Body of an RJ45 panel jack; 1,000,000 a year, low-priced. Datum: x from the middle, y back from the face, z up from the face's lower edge (mm).

- Panel: face 14.5 x 16. Opening 14.8 wide, z -0.1 to 19.2, in sheet at y 8.5 to 10. Snaps in from behind, frees by finger.
- Plug: cavity 11.9 x 6.8 from z 4.1; latch slot 6.3 wide, 4.06 below z 2.3; catches end at y 2.4, with at least 6 behind them.
- Eight springs, 0.45 wide, pitch 1.02, rising forward at 17° from y 10.4, z 9; tips at y 1.6 lift to z 13.85.
- Spring carrier, 10.9 wide, enters from behind; its wings (z 12.6 to 14.7, y 6.6 to 17.1) push upward.
- Circuit board: y 17.1 to 18.7, top edge at z 17.85, notched in line with the block's windows.
- Terminal block, 17 wide, z -2 to 19.2, from y 17.1; side tongues, 1.1 thick, z 3.1 to 14.1, reach y 14.25; windows at x ±4.9 to ±6.95, z 6.5 to 11.5, rear edge y 20.6; pocket for the board, 14.8 wide, to y 18.8, open at the top.
- Pulls: 50 N on plug or block.
- -40 to +70 °C; V-0.

One piece has to guide the plug, hold the panel and hold the block, so I mould it in ABS V0: cheap, and springy enough for built-in latches. The mould opens along the plug axis, with 0.5° of draft and slides for the outer catches.

The panel hook is 1.0 high, 7.5 ahead of its root. Bent by 1 mm on a rigid root, the 1.1 thick latch would strain 2.9 %, past the ABS's yield near 1.7 %. It therefore stands on a post that gives, with a relief on each side. A fixed ramp hooks the lower edge.

The plug stops at y 8.8, which leaves 6.4 behind the catches. Two combs with 0.65 slots keep the springs apart. The front slots end at z 14.0, just above the highest tips, and a bridge ties the teeth together.

The carrier's wings run between rails and a roof at z 14.7 that takes their push. Two arms, 1.15 x 4.6, pass the block's windows; sloped barbs draw it home, and square lands of 0.3 hold the pull.

The model, in FreeCAD:

```python
"""Housing."""

import FreeCAD as App
import Part
from FreeCAD import Vector
from math import cos, radians, tan

DRAFT, SHUT_OFF = 0.5, 3
SLOPE = tan(radians(DRAFT))
PLAY, FIT, END_PLAY = 0.05, 0.1, 0.15
THROUGH = 30
FACE_W, FACE_H = 14.5, 16  # keystone face
SHOULDER_Y, PANEL_CATCH_Y = 10, 8.3  # keystone opening 14.8 x 19.3, in sheet of 1.5
WIDTH, TOP_Z, BOTTOM_Z = 17, 19.2, -2
COLLAR_Z = (TOP_Z + BOTTOM_Z) / 2
MID_Z = 9  # middle of the block's windows, and height of the springs' slope at PART_Y
COLLAR_Y, SEAM_Y = 14.1, 17.1
CHIN_FROM_Y, CHIN_TO_Y = 13.6, 16.4
EDGE_R, MOUTH_R = 0.35, 0.25
LABEL_W, LABEL_H, LABEL_Z = 11.9, 2.8, 13.6
BADGE_D, BADGE_X, BADGE_Z, RECESS = 2.8, 5.3, 1.9, 0.2
LAND_Y, LAND_H = 2.5, 0.05
LATCH_W, LATCH_T, LATCH_END_T, LATCH_TIP_Y = 12.2, 1.1, 1, 5.9
HOOK_H = 1  # low enough for the ABS to spring back
HOOK_LAND, TIP_T, TIP_R = 0.2, 0.5, 0.15
RELIEF_IN, RELIEF_OUT, RELIEF_FROM_Y, LATCH_ROOT_Y = 5.4, 6.7, 13.1, 15.8
RELIEF_Z, RELIEF_R, GAP_Y, POST_W, LIP_T = 14, 0.6, 16.15, 9.2, 1.2
RAMP_W, RAMP_H = 10, 1.3  # fixed keystone catch underneath
PORT_W, PORT_H, PORT_Z = 11.9, 6.8, 4.1
NOTCH_W, NOTCH_Z, SILL_W, SILL_LEAD, SILL_DROP = 6.3, 2.3, 4.06, 1.2, 0.45
SILL_Z = 1.15  # a floor thick enough to fill
PLUG_CATCH_Y = 2.4
PLUG_STOP_Y = PLUG_CATCH_Y + 6.4  # lets the latch of the longest plug drop in
PITCH = 1.02
CONTACT_X = [(i - 3.5) * PITCH for i in range(8)]
FRONT_WALL, INSIDE_W, FLOOR_Z, ROOF_Z = 1.3, 11.4, 0.95, 14.7
RAIL_X, RAIL_Z, RAIL_T, LEG_ROOM_Z = 4.9, 12.3, 1.5, 9.9
CHANNEL_W, CHANNEL_Z, CORNER_X, CORNER_Z = 6.8, 6.6, 4.4, 3
COMB_T, COMB_SLOT, TOOTH_H = 1.1, 0.65, 0.8
COMB_Y = PLUG_STOP_Y + COMB_T
GUARD_L, GUARD_H, GUARD_Z = 0.9, 3, PORT_Z + PORT_H + FIT  # front comb, whose slots end above the highest lift of the tips
FLARE_W, FLARE_H = PITCH - FIT, 0.3  # lead-in of the combs' slots
ARM_T, ARM_H, BARB, BARB_LAND, BARB_L = 1.15, 4.6, 0.6, 0.3, 1.3  # snap arms that hold the block
ARM_X = INSIDE_W / 2 + ARM_T
BASE_L = 3.5
ARM_CATCH = BASE_L + FIT
TONGUE_H, SKIRT, POCKET_L = 11.2, 1.1, 1.7
POCKET_W = WIDTH - 2 * SKIRT
HOLDER_W = 10.9
SPRING_T = 0.35
SPRING_ANGLE = 17
PART_Y = -6.7


def polygon(points):
    return Part.Face(Part.makePolygon(points + points[:1]))


def across(points, y, length, taper=0):
    """Prism of an outline (x, z) across the plug axis; a positive length runs toward the face.

    A taper narrows it along its length, and needs a convex outline.
    """
    start = [Vector(x, y, z) for x, z in points]
    inset = abs(length) * tan(radians(taper))
    end = []
    for a, b, c in zip(start[-1:] + start[:-1], start, start[1:] + start[:1]):
        u, v = (b - a).normalize(), (c - b).normalize()
        end.append(b + (v - u) * (inset / u.cross(v).Length) - Vector(0, length, 0))
    sides = [[a, b, d, c] for a, b, c, d in zip(start, start[1:] + start[:1], end, end[1:] + end[:1])]
    return Part.makeSolid(Part.makeShell([polygon(p) for p in [start, end] + sides]))


def along_x(points, width):
    """Prism of a side profile (y, z), centred on the plug axis."""
    return polygon([Vector(-width / 2, y, z) for y, z in points]).extrude(Vector(width, 0, 0))


def upright(points, z, height):
    """Prism of a plan (x, y)."""
    return polygon([Vector(x, y, z) for x, y in points]).extrude(Vector(0, 0, height))


def mirror_x(half):
    return half + [(-a, b) for a, b in reversed(half)]


def span(a0, a1, b0, b1):
    return [(a0, b0), (a1, b0), (a1, b1), (a0, b1)]


def both_sides(shape):
    return shape.fuse(shape.mirror(Vector(0, 0, 0), Vector(1, 0, 0)))


def edges_at(shape, x, y):
    """Edges whose middle lies at x and y."""
    middles = [(e, e.CenterOfMass) for e in shape.Edges]
    return [e for e, m in middles if abs(m.x - x) < 0.001 and abs(m.y - y) < 0.001]


def leg(y):
    """Point on the centre line of the springs' sloping legs."""
    return y, (PART_Y - y) * tan(radians(SPRING_ANGLE))


def spring_underside(y):
    """Height of a resting spring's lower face, in the housing."""
    return MID_Z + leg(y - SEAM_Y)[1] - SPRING_T / 2 / cos(radians(SPRING_ANGLE))


def latch_reliefs():
    """Rounded where the latch bends most."""
    relief = upright(span(RELIEF_IN, RELIEF_OUT, RELIEF_FROM_Y, LATCH_ROOT_Y), RELIEF_Z, TOP_Z - RELIEF_Z)
    return both_sides(relief.makeFillet(RELIEF_R, edges_at(relief, RELIEF_IN, LATCH_ROOT_Y)))


def leg_room():
    """Opens the plug cavity's roof to the springs, between the rails."""
    return across(span(-RAIL_X, RAIL_X, LEG_ROOM_Z, RAIL_Z + RAIL_T), SEAM_Y, SEAM_Y - FRONT_WALL, SHUT_OFF)


# Nose, shoulders and collar
housing = along_x([(0, 0), (CHIN_FROM_Y, -CHIN_FROM_Y * SLOPE), (CHIN_TO_Y, BOTTOM_Z), (SEAM_Y, BOTTOM_Z), (SEAM_Y, TOP_Z),
                   (COLLAR_Y, TOP_Z), (COLLAR_Y, FACE_H + COLLAR_Y * SLOPE), (0, FACE_H)], 2 * THROUGH)
plan = upright(mirror_x([(FACE_W / 2, 0), (FACE_W / 2 + SHOULDER_Y * SLOPE, SHOULDER_Y),
                         (WIDTH / 2 - (SEAM_Y - SHOULDER_Y) * SLOPE, SHOULDER_Y), (WIDTH / 2, SEAM_Y)]),
               -THROUGH, 2 * THROUGH)
housing = housing.common(plan).removeSplitter()
housing = housing.makeFillet(EDGE_R, [e for e in housing.Edges if e.CenterOfMass.y < SEAM_Y - PLAY])

# Cored from behind: spring room with rails for the holder, lower corners, latch channel, back room
guide = HOLDER_W / 2 + FIT
for outline in (span(-guide, guide, RAIL_Z, ROOF_Z),
                span(CORNER_X, INSIDE_W / 2, FLOOR_Z, CORNER_Z),
                span(-INSIDE_W / 2, -CORNER_X, FLOOR_Z, CORNER_Z)):
    housing = housing.cut(across(outline, SEAM_Y, SEAM_Y - FRONT_WALL, DRAFT))
housing = housing.cut(leg_room())
for width, top, end in (CHANNEL_W, CHANNEL_Z, PLUG_CATCH_Y), (INSIDE_W, RAIL_Z - RAIL_T, COMB_Y):
    housing = housing.cut(across(span(-width / 2, width / 2, FLOOR_Z, top), SEAM_Y, SEAM_Y - end, DRAFT))
housing = housing.removeSplitter()

# Front comb: each spring's tip lies in its own slot, above the plug's way; a bridge under the roof ties the teeth together
comb = across(span(-guide, guide, GUARD_Z + GUARD_H, ROOF_Z), FRONT_WALL, -GUARD_L, DRAFT)
flank = [(FLARE_W / 2, GUARD_Z), (COMB_SLOT / 2, GUARD_Z + FLARE_H), (COMB_SLOT / 2, ROOF_Z)]
left_sides = [[(-guide, GUARD_Z), (-guide, ROOF_Z)]] + [[(x + a, z) for a, z in flank] for x in CONTACT_X]
right_sides = [[(x - a, z) for a, z in flank] for x in CONTACT_X] + [[(guide, GUARD_Z), (guide, ROOF_Z)]]
for left, right in zip(left_sides, right_sides):
    tooth = across(left + right[::-1], FRONT_WALL, -GUARD_L, DRAFT)
    comb = comb.fuse(tooth)
housing = housing.fuse(comb.removeSplitter()).removeSplitter()

# Plug cavity and its stepped latch notch, to size at the plug's stop
grow = PLUG_STOP_Y * SLOPE
port = [(PORT_W / 2 + grow, PORT_Z - grow), (PORT_W / 2 + grow, PORT_Z + PORT_H + grow)]
housing = housing.cut(across(mirror_x(port), 0, -PLUG_STOP_Y, DRAFT))
notch = mirror_x([(SILL_W / 2, SILL_Z), (SILL_W / 2, NOTCH_Z), (NOTCH_W / 2, NOTCH_Z), (NOTCH_W / 2, CHANNEL_Z)])
housing = housing.cut(across(notch, 0, -PLUG_CATCH_Y))
housing = housing.cut(along_x([(0, SILL_Z - SILL_DROP), (SILL_LEAD, SILL_Z), (0, SILL_Z)], SILL_W)).removeSplitter()
front = min(housing.Faces, key=lambda f: f.CenterOfMass.y)
mouth = [w for w in front.Wires if not w.isSame(front.OuterWire)][0]
housing = housing.makeFillet(MOUTH_R, mouth.Edges)
housing = housing.cut(across(span(-LABEL_W / 2, LABEL_W / 2, LABEL_Z - LABEL_H / 2, LABEL_Z + LABEL_H / 2), 0, -RECESS))
housing = housing.cut(Part.makeCylinder(BADGE_D / 2, RECESS, Vector(BADGE_X, 0, BADGE_Z), Vector(0, 1, 0)))

# Room for the latch in the collar, and the land on the nose
roof = [(y, FACE_H + y * SLOPE) for y in (LAND_Y, LATCH_ROOT_Y)]
housing = housing.cut(along_x(roof + [(LATCH_ROOT_Y, TOP_Z), (LAND_Y, TOP_Z)], 2 * RELIEF_OUT))
housing = housing.fuse(along_x(roof + [(y, z + LAND_H) for y, z in reversed(roof)], LATCH_W)).removeSplitter()

# Keystone latch on a post that gives with it, the fixed ramp opposite, and a relief on each side of the latch's root
under, tip = TOP_Z - LATCH_T, TOP_Z - LATCH_END_T
latch = along_x([(LATCH_TIP_Y, tip), (LATCH_ROOT_Y, under), (LATCH_ROOT_Y, TOP_Z), (PANEL_CATCH_Y, TOP_Z), (PANEL_CATCH_Y, TOP_Z + HOOK_H),
                 (PANEL_CATCH_Y - HOOK_LAND, TOP_Z + HOOK_H), (LATCH_TIP_Y, tip + TIP_T)], LATCH_W)
housing = housing.fuse(latch.makeFillet(TIP_R, edges_at(latch, 0, LATCH_TIP_Y))).removeSplitter()
gap = along_x(span(RELIEF_FROM_Y, GAP_Y, roof[1][1] + LAND_H, under), 2 * RELIEF_OUT)
housing = housing.cut(gap.makeFillet(GAP_Y - LATCH_ROOT_Y, edges_at(gap, 0, GAP_Y)))
housing = housing.fuse(along_x([(LATCH_TIP_Y, 0), (PANEL_CATCH_Y - HOOK_LAND, -RAMP_H), (PANEL_CATCH_Y, -RAMP_H), (PANEL_CATCH_Y, 0)], RAMP_W))
housing = housing.cut(latch_reliefs())
for outline in (span(POST_W / 2, RELIEF_OUT, RELIEF_Z, TOP_Z - LIP_T),
                span(-RELIEF_OUT, -POST_W / 2, RELIEF_Z, TOP_Z - LIP_T)):
    housing = housing.cut(across(outline, SEAM_Y, SEAM_Y - LATCH_ROOT_Y))
housing = housing.removeSplitter()

# Rear comb: each spring's leg rests on the sloping floor of its slot
slot = mirror_x([(-FLARE_W / 2, TOOTH_H), (-COMB_SLOT / 2, TOOTH_H - FLARE_H), (-COMB_SLOT / 2, 0)])
outline = [(x + a, spring_underside(PLUG_STOP_Y) + b) for x in CONTACT_X for a, b in slot]
outline += [(CONTACT_X[-1] + FLARE_W / 2, RAIL_Z), (CONTACT_X[0] - FLARE_W / 2, RAIL_Z)]
slots = polygon([Vector(x, PLUG_STOP_Y, z) for x, z in outline]).extrude(
    Vector(0, COMB_T, -COMB_T * tan(radians(SPRING_ANGLE))))
housing = housing.cut(slots)

# Recesses for the block's tongues
housing = housing.cut(across(span(-WIDTH / 2, WIDTH / 2, COLLAR_Z - TONGUE_H / 2, COLLAR_Z + TONGUE_H / 2),
                             SEAM_Y, SEAM_Y - COLLAR_Y)).removeSplitter()

# Lip over the board's edge, and the snap arms: each catch draws the block home on a slope, and holds a pull on its square land
housing = housing.fuse(across(span(FIT - POCKET_W / 2, POCKET_W / 2 - FIT, TOP_Z - LIP_T, TOP_Z), SEAM_Y, END_PLAY - POCKET_L))
catch, end = SEAM_Y + ARM_CATCH, SEAM_Y + ARM_CATCH + BARB_L
arm = upright([(ARM_X - ARM_T, COLLAR_Y), (ARM_X, COLLAR_Y), (ARM_X, catch - END_PLAY), (ARM_X + BARB - BARB_LAND, catch),
               (ARM_X + BARB, catch), (ARM_X + BARB, catch + HOOK_LAND), (ARM_X - FIT, end),
               (ARM_X - ARM_T + (end - COLLAR_Y) * SLOPE, end)], MID_Z - ARM_H / 2, ARM_H)
housing = housing.fuse(both_sides(arm))

result = housing.removeSplitter()
Part.show(result)
```
